In a two-cylinder rotary table, air crosses from one side to the other inside the end cover. This part separates the crossing channels from the cylinders. Datum: centre of the body's lower edge; Y across, Z up.

- Body face: bores 18 at Y ±15.25, Z 16; passages 3 across at Y ±23.5, Z 30.
- Cover: a recess 61.2 × 33.2 with 3.2 corners, centred at Z 18.5, its floor 4.35 below the rim. In the floor, one channel leads from Y −23.5, Z 30 to Y 16, Z 9.5; the other from Y 23.5, Z 30 to Y −14, Z 22.5. A seal in the floor surrounds them.
- The cover's screws must always clamp through this part.
- A cord gasket, 1.2 wide and 1.4 high, seals the body side: radius 10.1 round each bore, 3.2 round each passage.
- One M3 pan screw at Y 0, Z 16, head 5.6 × 2.4.
- M5 screws pass at Y ±24.5, Z 4.7 and Y ±10.5, Z 31.8; 4 mm switches at Y ±30.1, Z 10 and 22.
- 1 MPa; 12,000 a year.

Thickness comes first. At 4.5 the plate stands 0.15 proud of the cover's rim, so the clamping force goes through the plate and both its seals, never round it.

Four 2 mm holes carry the air: one at each passage and one at the far end of each channel, inside the opposite bore. The rest of the plate keeps each channel from opening into the bore that it passes over.

I die cast it in A380, because the gasket groove and the open slots for screws and switches then come from the die. The sides have 2° of draft and the groove walls 9°. Both faces are machined flat, since both seal. The outline leaves 0.15 of play in the recess.

The M3 head sinks into a counterbore 2.6 deep, 0.2 below the face, so it can't hold the plate off the body. It leaves 1.9 of metal, enough to hold the plate during assembly. Afterwards the cover clamps it.

CAD program (OpenSCAD, mm):

```openscad
// Channel plate. x is the brief's Y and y its Z; z = 0 is the face on the body, and z runs toward the cover.

$fn = 96;
eps = 0.01;

body_w = 65;
body_h = 37;
bore_y = 15.25;
bore_z = 16;
port_y = 23.5;
port_z = 30;
switch_y = 30.1;
switch_zs = [10, 22];
CLEARANCE = [[3, 3.4], [4, 4.5], [5, 5.5]];
cover_inset = 0.3;
rim_notch_w = 5.2;
cover_screw_d = 5;
cover_screw_at = [for (p = [[24.5, 4.7], [10.5, 31.8]], side = [-1, 1]) [side * p.x, p.y]];  // the lower heads stay clear of the mounting face
air_recess_d = 16;
groove_draft = 9;
air_hole_d = 2;  // the narrowest place of each line
plate_t = 4.5;
plate_play = 0.15;
plate_draft = 2;
plate_recess_depth = 1;
rim_t = 1.6;
rim_r = 3.2;
plate_screw_d = 3;
plate_cbore_d = 6.2;
plate_cbore_depth = 2.6;
groove_w = 1.85;
groove_depth = 1.1;
gasket_r = 10.1;
ear_r = 3.2;
tie_z = 8.6;
channel_low_z = 9.5;
channel_high_z = 22.5;
channel_low_y = 16;
channel_high_y = 14;
cover_w = body_w - 2 * cover_inset;
cover_h = body_h - 2 * cover_inset;
notches = [for (side = [-1, 1], z = switch_zs) [side * switch_y, z]];
plate_air_holes = [[-port_y, port_z], [channel_low_y, channel_low_z],
                   [port_y, port_z], [-channel_high_y, channel_high_z]];

// A round post from z = low to high. It is d wide at z = 0 and widens upward by the angle.
module post(at, d, low, high, angle = 0) {
    translate([at.x, at.y, low])
        cylinder(h = high - low, r1 = d / 2 + low * tan(angle), r2 = d / 2 + high * tan(angle));
}

// A round-ended band between two points, with drafted sides.
module stroke(a, b, width, low, high, angle) {
    hull() {
        post(a, width, low, high, angle);
        post(b, width, low, high, angle);
    }
}

// A round-ended slot that runs from a point out through the edge.
module open_slot(at, way, width) {
    stroke(at, at + 2 * width * way, width, -eps, plate_t + eps, plate_draft);
}

// A straight groove between the two rings, narrower toward its floor.
module tie(z) {
    low_w = groove_w / 2 + eps * tan(groove_draft);
    high_w = groove_w / 2 - groove_depth * tan(groove_draft);
    translate([0, z, 0])
        rotate([90, 0, 90])
            linear_extrude(2 * bore_y, center = true)
                polygon([[-low_w, -eps], [low_w, -eps], [high_w, groove_depth], [-high_w, groove_depth]]);
}

// A ring round each bore with an ear round its passage, and two ties.
module gasket_groove() {
    difference() {
        union() {
            for (z = [bore_z - tie_z, bore_z + tie_z])
                tie(z);
            for (side = [-1, 1]) {
                bore = [side * bore_y, bore_z];
                port = [side * port_y, port_z];
                difference() {
                    stroke(bore, port, 2 * ear_r + groove_w, -eps, groove_depth, -groove_draft);
                    stroke(bore, port, 2 * ear_r - groove_w, -2 * eps, groove_depth + eps, groove_draft);
                }
                post(bore, 2 * gasket_r + groove_w, -eps, groove_depth, -groove_draft);
            }
        }
        for (side = [-1, 1])
            post([side * bore_y, bore_z], 2 * gasket_r - groove_w, -2 * eps, groove_depth + eps, groove_draft);
    }
}

// The outline of the blind cover's recess, less the play, with drafted sides.
module plate_body() {
    inset = rim_t + plate_play;
    r = rim_r - plate_play;
    hull()
        for (sx = [-1, 1], sy = [-1, 1])
            post([sx * (cover_w / 2 - inset - r), body_h / 2 + sy * (cover_h / 2 - inset - r)],
                 2 * r, 0, plate_t, -plate_draft);
}

module channel_plate_blank() {
    difference() {
        plate_body();
        for (at = notches)
            open_slot(at, [sign(at.x), 0], rim_notch_w - 2 * plate_play);
        for (at = cover_screw_at)
            open_slot(at, [0, sign(at.y - bore_z)], lookup(cover_screw_d, CLEARANCE));
    }
}

module channel_plate_casting() {
    difference() {
        channel_plate_blank();
        gasket_groove();
        for (side = [-1, 1])
            post([side * bore_y, bore_z], air_recess_d, -eps, plate_recess_depth, -groove_draft);
    }
}

difference() {
    channel_plate_casting();
    for (at = plate_air_holes)
        post(at, air_hole_d, -eps, plate_t + eps);
    post([0, bore_z], lookup(plate_screw_d, CLEARANCE), -eps, plate_t + eps);
    post([0, bore_z], plate_cbore_d, -eps, plate_cbore_depth);
}
```
